Eight posts separate the two decks of a quadcopter, and I need one design for all of them. The decks are 35 mm apart, face to face. The posts carry 57 N of battery and cargo between them, and any one may take the lot in a rough landing.

An M3 screw comes in at each end through a 3.2 mm hole and reaches 6 to 7 mm into the post. Two posts pass through a plastic housing with 6.6 mm holes. Two others hold a housing by small ribs that should be crushed on fitting; their crests lie on a 6.26 mm circle. That makes 80,000 a year, used outdoors.

The diameter comes from the housings. A 6.35 mm bar passes the 6.6 mm holes freely and crushes the ribs by about 0.05 mm a side, so one size serves all eight positions.

I turn the post from aluminium 6061-T6 and anodise it black against weather. It weighs little, and its threads survive repeated repairs better than plastic ones. Strength is no issue: 57 N on one post, over the 24.6 mm² left around the thread, is 2.3 MPa.

Both ends are alike, so it cannot be fitted the wrong way round. Each has 8.5 mm of M3 thread for the 7 mm screw, in an 11 mm deep drilling that leaves the tap room to run out. The middle 13 mm stays solid. A 0.4 mm chamfer at each end leads the post into the ribs. The length of 35 mm must match across the set, or the upper deck is pulled out of flat.

The model, in CadQuery:

```python
"""Standoff."""

import cadquery as cq

STANDOFF_D, STANDOFF_H, STANDOFF_CHAMFER = 6.35, 35, 0.4
STANDOFF_THREAD, STANDOFF_HOLE = 8.5, 11
M3 = 3

post = (
    cq.Workplane("XY")
    .circle(STANDOFF_D / 2)
    .extrude(STANDOFF_H)
    .edges("%CIRCLE")
    .chamfer(STANDOFF_CHAMFER)
)
for end in (">Z", "<Z"):
    post = post.faces(end).workplane(origin=(0, 0, 0)).hole(M3, STANDOFF_THREAD)
    post = post.faces(end).workplane(origin=(0, 0, 0)).hole(2.5, STANDOFF_HOLE)

result = post
```
